Please design the bottom layer of a slim servo's case. It houses the electronics, closes round the motor's lower end and carries one mounting lug. Origin: centre of the bottom face, X toward the lead, Z up. Outline 30 x 10 mm, corners R1, up to Z 12.6.

Neighbours:
- Frame: M2.5 screw along Y at X 0, Z -3.3; lug 2 thick, on mid-plane; about 50 N sideways at stall.
- Motor: 10 diameter, X -6.8, lower end at Z 3.3, with terminals 1.2 long at Y ±2, wired to the board.
- Control board: 12 x 11.6 x 1, upright, centre X 5.5, Z 7, on a 2 mm pad against the +Y wall.
- Layer above: lip 13.34 x 8.34, R2.1, 0.6 deep, centre X 5.5; hollow, 12.7 x 7.3 inside, with room for the control board's top edge up to Z 13.2.
- Four M1.4 screws from above at X ±13.5, Y ±3.5, tips at Z 8.6.
- Rubber grommet in the lead end, Z 7.4 to 12.6: neck 2.8 wide, 1 long, to be squeezed by 0.2; flange 4.2 x 1.2 inside, its corners R1.05 toward the end wall.

Dry use, 3,000 a year.

This is a box with one lug, open at the top, so I mill it from 6061-T6 bar with the lug in one piece. At this volume a die isn't worth its price.

The board room is 13.4 x 8.4, which leaves side walls of 0.8 over a 1 mm floor. Its mouth also takes the lip of the layer above, so it needs no separate locating feature. A 5 mm channel leads the motor wires across.

The motor's bore, 10.1, breaks through both faces and is opened to slots 3.3 wide. It stops at Z 3.1, 0.2 below the motor, and a narrower round room under it clears the terminals.

The screws hold 4.0 of thread, nearly three diameters, which suits aluminium. The holes are tapped 4.6 deep, so the tips don't bottom. The grommet's notch is 2.6 wide and open at the top: the grommet drops in, and the next layer shuts it. The lug is 9.5 wide with a 3 mm hole.

The model, in build123d:

```python
"""Bottom case."""

import math
from build123d import *

CASE_L = 30
CASE_T = 10
CASE_R = 1
LOW_SEAM = 12.6
EAR_T = 2
TAB_W, TAB_L, TAB_R, TAB_HOLE_Z, TAB_HOLE_D = 9.5, 6.2, 0.8, -3.3, 3
SCREW_PITCH_X, SCREW_PITCH_Y = 27, 7
SLOT_W = 3.3  # the motor bore breaks through both broad faces
SCREW_D = 1.4
SCREW_LEAD = 0.3
SCREW_TAP_DEPTH = 4.6
SCREW_DRILL_DEPTH = 5.5
OUTPUT_X = 8.5
LAST_CENTRES, CENTRES, FIRST_CENTRES = 5.75, 5.25, 4.3
PIN_B_X = OUTPUT_X - LAST_CENTRES
PIN_A_X = PIN_B_X - CENTRES
MOTOR_X = PIN_A_X - FIRST_CENTRES
MOTOR_L = 15
MOTOR_FACE_Z = 18.3
MOTOR_END_Z = MOTOR_FACE_Z - MOTOR_L
MOTOR_BORE_D, MOTOR_FLOOR_Z = 10.1, MOTOR_END_Z - 0.2  # play of 0.05 round the motor and 0.2 under it
LEAD_IN = 0.3
BOARD_ROOM_X, BOARD_ROOM_W, ROOM_R, FLOOR_Z = (-1.2, 12.2), 8.4, 2.1, 1
TERMINAL_ROOM_D, CHANNEL_W = 8.4, 5
GROMMET_Z = 10
NOTCH, NECK_L = (2.6, 2 * (LOW_SEAM - GROMMET_Z)), 1
BAY_W = 4.3
BAY_R = 1.05
SCREWS = [(sx * SCREW_PITCH_X / 2, sy * SCREW_PITCH_Y / 2) for sx in (-1, 1) for sy in (-1, 1)]


def level(z):
    return Plane.XY.offset(z)


def obround(x0, x1, r):
    """Round-ended room along X, between two centres."""
    with BuildSketch(mode=Mode.PRIVATE) as room:
        with Locations(((x0 + x1) / 2, 0)):
            SlotCenterToCenter(x1 - x0, 2 * r)
    return room.sketch


def room(x0, x1, width, r):
    """Rectangular room along X with round corners."""
    with BuildSketch(mode=Mode.PRIVATE) as plan:
        with Locations(((x0 + x1) / 2, 0)):
            RectangleRounded(x1 - x0, width, r)
    return plan.sketch


def blind_hole(d, depth, core_d, drill_depth):
    """Tapped or reamed hole with its mouth at z = 0, running down, and the drill's point under it."""
    core_r = core_d / 2
    with BuildPart(mode=Mode.PRIVATE) as hole:
        with BuildSketch(Plane.XZ):
            Polygon((0, 0), (0, -drill_depth - core_r * math.tan(math.radians(20))), (core_r, -drill_depth), (core_r, -depth), (d / 2, -depth), (d / 2, 0), align=None)
        revolve(axis=Axis.Z)
    return hole.part


def motor_room():
    """The motor's bore with its two slots."""
    with BuildSketch(mode=Mode.PRIVATE) as plan:
        with Locations((MOTOR_X, 0)):
            Circle(MOTOR_BORE_D / 2)
            Rectangle(SLOT_W, CASE_T + 2)
    return plan.sketch


with BuildPart() as case:
    with BuildSketch():
        RectangleRounded(CASE_L, CASE_T, CASE_R)
    extrude(amount=LOW_SEAM)
    with BuildSketch(Plane.XZ):
        Rectangle(TAB_W, TAB_L, align=(Align.CENTER, Align.MAX))
        fillet(vertices().group_by(Axis.Y)[0], TAB_R)
        with Locations((0, TAB_HOLE_Z)):
            Circle(TAB_HOLE_D / 2, mode=Mode.SUBTRACT)
    extrude(amount=EAR_T / 2, both=True)
    # board room, and the channel from it to the motor's terminals
    with BuildSketch(level(FLOOR_Z)):
        add(room(*BOARD_ROOM_X, BOARD_ROOM_W, ROOM_R))
    extrude(amount=LOW_SEAM - FLOOR_Z, mode=Mode.SUBTRACT)
    chamfer(faces().sort_by(Axis.Z)[-1].inner_wires()[0].edges(), LEAD_IN)
    with BuildSketch(level(FLOOR_Z)):
        add(obround(MOTOR_X, PIN_B_X, CHANNEL_W / 2))
        with Locations((MOTOR_X, 0)):
            Circle(TERMINAL_ROOM_D / 2)
    extrude(amount=LOW_SEAM - FLOOR_Z, mode=Mode.SUBTRACT)
    with BuildSketch(level(MOTOR_FLOOR_Z)):
        add(motor_room())
    extrude(amount=LOW_SEAM - MOTOR_FLOOR_Z, mode=Mode.SUBTRACT)
    # notch for the grommet's neck and bay for its flange
    with BuildSketch(level(LOW_SEAM)):
        add(room(OUTPUT_X, CASE_L / 2 - NECK_L, BAY_W, BAY_R))
        with Locations((CASE_L / 2, 0)):
            Rectangle(4 * NECK_L, NOTCH[0])
    extrude(amount=-NOTCH[1], mode=Mode.SUBTRACT)
    chamfer([e for e in edges().group_by(Axis.Z)[-1].filter_by(Axis.X) if abs(abs(e.center().Y) - NOTCH[0] / 2) < 0.01], LEAD_IN)
    with Locations([(x, y, LOW_SEAM) for x, y in SCREWS]):
        add(blind_hole(SCREW_D, SCREW_TAP_DEPTH, SCREW_D - SCREW_LEAD, SCREW_DRILL_DEPTH), mode=Mode.SUBTRACT)

result = case.part
```
